- Holds a small tilting camera unit at the front of a rover.
- Datum: middle of the tilt axis, which runs across the robot; y is rearward, z up, in mm.
- Base plate: top at z = -23, M4 bolts at x ±67.5, y 14.5. The plate has a notch in front: near x = 21 it ends at y = -2.
- Two discs seat on planes at x ±24. Each has an eight-sided spigot, 23.6 across flats and 5.7 long, and four M2 x 16 screws on a 24 square that reach 6 in from the seat.
- The camera unit and its cables need 36 of width between the supports. It tilts 60 up and 30 down; its back sweeps a radius of 22.3, its lens 23.0.
- Load: 25 g, servo stall torque 0.18 N m, bumps.
- One robot.

Two cheeks and a foot in one piece keep the two disc seats in line, so I print it solid in PETG, standing on its foot.

The cheeks are 6 mm thick, which fills the space between the 36 mm gap and the seats. The foot is 150 x 11 x 5 mm and reaches out to the bolts. Between the cheeks it is hollowed to a radius of 23.3 mm, 1 mm clear of the unit's back.

The cheeks run 17 mm past the plate's edge. A 4 x 4 mm bar joins them at the front, low down, with its nearest corner 24.2 mm from the axis and so clear of the lens.

The seats are eight-sided holes, 24 mm across flats. Standing upright in the printer, they close over a short flat where a round hole would sag. Pockets inside the cheeks hold the M2 nuts, so each screw needs one tool.

The model, in CadQuery:

```python
"""Front yoke."""

import math

import cadquery as cq

CLEAR = {2: 2.4, 3: 3.4, 4: 4.5, 5: 5.5}  # clearance holes, ISO 273 medium
LEAD_IN = 0.4
DECK = 86
SHAFT_Z = 109
CHEEK_IN, CHEEK_OUT, CHEEK_FRONT, CHEEK_BACK, CHEEK_TOP = 18, 24, -19, 20, 17
FOOT_L, FOOT_W, FOOT_T, FOOT_SPAN, TIE_BAR = 150, 11, 5, 135, 4
FRONT_BOLTS = 24
SEAT_AF = 24
SWING_R = 23.3  # the foot is hollowed for the camera unit's back
NUTS = {2: (4, 1.6), 3: (5.5, 2.4), 4: (7, 3.2), 5: (8, 4.7)}  # ISO 4032: across flats, height

floor = DECK - SHAFT_Z
cheeks = (
    cq.Workplane("XY", origin=(0, (CHEEK_FRONT + CHEEK_BACK) / 2, floor))
    .pushPoints([(side * (CHEEK_IN + CHEEK_OUT) / 2, 0) for side in (-1, 1)])
    .box(CHEEK_OUT - CHEEK_IN, CHEEK_BACK - CHEEK_FRONT, CHEEK_TOP - floor, centered=(True, True, False))
)
foot = (
    cq.Workplane("XY", origin=(0, CHEEK_BACK - FOOT_W / 2, floor))
    .box(FOOT_L, FOOT_W, FOOT_T, centered=(True, True, False))
    .faces(">Z")
    .workplane(centerOption="CenterOfMass")
    .rarray(FOOT_SPAN, 1, 2, 1)
    .hole(CLEAR[4])
)
swing = cq.Workplane("YZ").circle(SWING_R).extrude(CHEEK_IN, both=True)
tie_bar = cq.Workplane("XY", origin=(0, CHEEK_FRONT + TIE_BAR / 2, floor)).box(
    2 * CHEEK_IN, TIE_BAR, TIE_BAR, centered=(True, True, False)
)
seat = (
    cq.Workplane("YZ")
    .transformed(rotate=(0, 0, 22.5))
    .polygon(8, SEAT_AF / math.cos(math.pi / 8))
    .extrude(CHEEK_OUT, both=True)
)
bolts = (
    cq.Workplane("YZ")
    .rarray(FRONT_BOLTS, FRONT_BOLTS, 2, 2)
    .circle(CLEAR[2] / 2)
    .extrude(CHEEK_OUT, both=True)
)
nuts = (
    cq.Workplane("YZ")
    .rarray(FRONT_BOLTS, FRONT_BOLTS, 2, 2)
    .polygon(6, (NUTS[2][0] + 0.3) / math.cos(math.pi / 6))
    .extrude(CHEEK_IN + NUTS[2][1], both=True)
)

# rims of the octagonal seat on the outer faces of the cheeks
reach = SEAT_AF / 2 + 1
right_rim = cq.selectors.BoxSelector((CHEEK_OUT - 0.1, -reach, -reach), (CHEEK_OUT + 0.1, reach, reach))
left_rim = cq.selectors.BoxSelector((-CHEEK_OUT - 0.1, -reach, -reach), (-CHEEK_OUT + 0.1, reach, reach))

result = (
    cheeks.union(foot)
    .cut(swing)
    .union(tie_bar)
    .cut(seat)
    .edges(right_rim + left_rim)
    .chamfer(LEAD_IN)
    .cut(bolts)
    .cut(nuts)
)
```
